- Four-armed lever that passes a servo's torque to steering links. Datum: a plane 0.5 mm above the servo's tower, z up.
- Shaft: spline of 18 teeth, module 0.4, 30° flanks, 7.9 over the tips; its teeth are cut 0.03 mm thinner than half the pitch, then nickel-plated; its end is at z 5.5. An M3 screw with a 7 mm washer holds the horn down on that end.
- The tower is 17 across; the rest of the roof is no higher.
- Links: M3 ball studs, four on each arm, every 5 mm. The outermost are 26 mm from the axis on one opposite pair of arms and 23.5 on the other.
- 16.2 N·m at stall, many times, all on one arm: 623 N at 26 mm.
- Must go on and off by hand.
- Outdoors, mud and water.
- 30,000 a year.

One arm takes the whole stall. At the hole 11 mm from the axis, the moment is 623 × 15 mm = 9.35 N·m on about 68 mm³, or 137 MPa. A die casting that yields near 160 MPa is too close to that, so I forge 7075-T6, which yields at about 440.

The arms are 5 mm thick and taper from 10.5 mm at the root to a round 6 mm tip. R5 blends them into an 18.8 mm disc, so there is no notch where the stress peaks. The dies part at the arms' upper face, with 3° of draft and R0.8 on the lower edges.

The spline socket is broached with 0.03 mm of room on the flanks, for the shaft's nickel and for fitting by hand. The nickel must stay thin: 5 µm takes 0.012 mm of that room and leaves 0.018. A groove 8.2 across at its floor lets the broach run out and its chips fall free. The flanks carry 4.4 kN at about 115 MPa.

A 1.3 mm web over the shaft's end takes the screw, whose washer sits in a 7.4 mm recess.

CAD program (CadQuery, mm):

```python
"""Horn."""

import math
import cadquery as cq

BACKLASH = 0.03


def polar(origin, distance, angle):
    return origin[0] + distance * math.cos(math.radians(angle)), origin[1] + distance * math.sin(math.radians(angle))


SPLINE_TEETH, SPLINE_MODULE, SPLINE_ANGLE, SPLINE_D = 18, 0.4, 30, 7.9  # the 18-tooth, 8 mm horn spline of large servos
SPLINE_Z1 = 55
SPLINE_DEPTH = 0.75
HORN_Z0, HORN_ARM_Z0, HORN_ARM_Z1, HORN_Z1 = 49.5, 51.8, 56.8, 57.8
HORN_HUB_D, HORN_DISC_D, HORN_CROWN_D = 12, 18.8, (11.5, 9.5)
HORN_REACH, HORN_TIP_D, HORN_ROOT_W = (23.5, 26), 6, 10.5  # at the upper face, from which the arms narrow by the draft
HORN_ROOT_X, HORN_ROOT_R = 7.5, 5  # the arms begin inside the disc, and blend into it without a notch
HORN_DRAFT, HORN_EDGE_R = 3, 0.8  # for the forging dies
LINK_THREAD_D, HORN_HOLES, HORN_PITCH = 3, 4, 5  # tapped M3, for ball links
HORN_WEB, HORN_HEAD_ROOM, HORN_SCREW_HOLE, HORN_MOUTH_D = 1.3, 7.4, 3.3, SPLINE_D + 0.6
SPLINE_PLAY, SPLINE_TIP_ROOM, SPLINE_BORE_D = 0.03, 0.05, 6.8  # the socket is broached parallel, with room on the flanks for the shaft's nickel; it goes on and off by hand
CHIP_GROOVE_D, CHIP_GROOVE_W = SPLINE_D + 0.3, 1  # at the socket's floor: the broach runs out in it, and its chips fall free of the seat


def bore(places, d, z0, z1):
    """Plain holes from their mouth at z0 to z1."""
    return cq.Workplane("XY", origin=(0, 0, min(z0, z1))).pushPoints(places).circle(d / 2).extrude(abs(z1 - z0))


def tooth_gap(module, teeth, tip_d, pressure, backlash, depth, length):
    """One gap between involute teeth, with a round root, about +x."""
    alpha, pitch_r = math.radians(pressure), module * teeth / 2
    base_r, root_r, tip_r = pitch_r * math.cos(alpha), pitch_r - module * depth, tip_d / 2 + 0.02
    foot_r = root_r + 0.3 * module
    thickness = module * math.pi / 2 - backlash

    def flank(r):
        roll = math.acos(base_r / r)
        half_tooth = thickness / (2 * pitch_r) + math.tan(alpha) - alpha - math.tan(roll) + roll
        return polar((0, 0), r, 180 / teeth - math.degrees(half_tooth))

    foot, middle, tip = flank(foot_r), flank(0.6 * foot_r + 0.4 * tip_r), flank(tip_r)
    return (
        cq.Workplane("XY")
        .moveTo(*foot)
        .threePointArc(middle, tip)
        .lineTo(tip_r + module, 0)
        .lineTo(tip[0], -tip[1])
        .threePointArc((middle[0], -middle[1]), (foot[0], -foot[1]))
        .threePointArc((root_r, 0), foot)
        .close()
        .extrude(length)
    )


def horn_socket(length):
    """The broach's form: the spline's flanks, with room at tips and roots."""
    tip_d = SPLINE_D + 2 * SPLINE_TIP_ROOM
    gap = tooth_gap(SPLINE_MODULE, SPLINE_TEETH, tip_d, SPLINE_ANGLE, BACKLASH - SPLINE_PLAY, SPLINE_DEPTH, length)
    socket = cq.Workplane("XY").circle(tip_d / 2).extrude(length)
    for k in range(SPLINE_TEETH):  # a tooth points along +x
        socket = socket.cut(gap.rotate((0, 0, 0), (0, 0, 1), (k + 0.5) * 360 / SPLINE_TEETH))
    return socket.union(cq.Workplane("XY").circle(SPLINE_BORE_D / 2).extrude(length))


HORN_ARMS = [(90 * k, HORN_REACH[k % 2]) for k in range(4)]
LINK_HOLES = [polar((0, 0), reach - k * HORN_PITCH, angle) for angle, reach in HORN_ARMS for k in range(HORN_HOLES)]


def horn_arm(angle, reach):
    """The outline points of an arm, whose flanks run tangent into its round tip and blend into the disc."""
    run, root, tip = reach - HORN_ROOT_X, HORN_ROOT_W / 2, HORN_TIP_D / 2
    slope = math.degrees(math.atan(root / run) - math.asin(tip / math.hypot(run, root)))
    normal = 90 - slope
    flank = HORN_ROOT_X * math.cos(math.radians(normal)) + root * math.sin(math.radians(normal))
    blend_r = HORN_DISC_D / 2 + HORN_ROOT_R
    blend = normal - math.degrees(math.acos((flank + HORN_ROOT_R) / blend_r))
    center = polar((0, 0), blend_r, blend)
    upper = [
        polar((reach, 0), tip, normal),
        polar(center, HORN_ROOT_R, normal + 180),
        polar(center, HORN_ROOT_R, (normal + blend) / 2 + 180),
        polar((0, 0), HORN_DISC_D / 2, blend),
    ]
    lower = [(x, -y) for x, y in reversed(upper)]
    return [
        polar((0, 0), math.hypot(x, y), math.degrees(math.atan2(y, x)) + angle)
        for x, y in lower + [(reach + tip, 0)] + upper
    ]


def make_horn_body():
    """The horn without its socket and holes."""
    arm_z, arm_h = HORN_ARM_Z0 - HORN_Z0, HORN_ARM_Z1 - HORN_ARM_Z0
    arms = [horn_arm(angle, reach) for angle, reach in HORN_ARMS]
    cross = cq.Workplane("XY", origin=(0, 0, arm_z + arm_h)).moveTo(*arms[0][0])
    for arm, following in zip(arms, arms[1:] + arms[:1]):
        end, start = arm[8], following[0]
        between = math.degrees(math.atan2(end[1] + start[1], end[0] + start[0]))
        cross = (
            cross.threePointArc(arm[1], arm[2])
            .lineTo(*arm[3])
            .threePointArc(arm[4], arm[5])
            .lineTo(*arm[6])
            .threePointArc(arm[7], end)
            .threePointArc(polar((0, 0), HORN_DISC_D / 2, between), start)
        )
    horn = cross.close().extrude(-arm_h, taper=HORN_DRAFT)
    horn = horn.faces("<Z").edges().fillet(HORN_EDGE_R)

    # hub and crown
    hub = (
        cq.Workplane("XZ")
        .polyline([
            (0, 0),
            (HORN_HUB_D / 2 - arm_z * math.tan(math.radians(HORN_DRAFT)), 0),
            (HORN_HUB_D / 2, arm_z),
            (HORN_CROWN_D[0] / 2, arm_z + arm_h),
            (HORN_CROWN_D[1] / 2, HORN_Z1 - HORN_Z0),
            (0, HORN_Z1 - HORN_Z0),
        ])
        .close()
        .revolve(360, (0, 0), (0, 1))
    )
    return (
        horn.union(hub)
        .edges("%CIRCLE")
        .filter(lambda e: any(math.isclose(2 * e.radius(), d, abs_tol=1e-4) for d in (HORN_HUB_D, *HORN_CROWN_D)))
        .fillet(HORN_EDGE_R)
    )


top, seat = HORN_Z1 - HORN_Z0, SPLINE_Z1 - HORN_Z0
result = (
    make_horn_body()
    .cut(cq.Workplane(obj=cq.Solid.makeCone(HORN_MOUTH_D / 2, HORN_MOUTH_D / 2 - 1.2, 1.2)))
    .cut(bore([(0, 0)], HORN_SCREW_HOLE, seat, top))
    .cut(bore([(0, 0)], HORN_HEAD_ROOM, top, seat + HORN_WEB))
    .cut(bore([(0, 0)], CHIP_GROOVE_D, seat, seat - CHIP_GROOVE_W))
    .cut(horn_socket(seat - CHIP_GROOVE_W))
    .cut(bore(LINK_HOLES, LINK_THREAD_D, HORN_ARM_Z0 - HORN_Z0, HORN_ARM_Z1 - HORN_Z0))
)
```
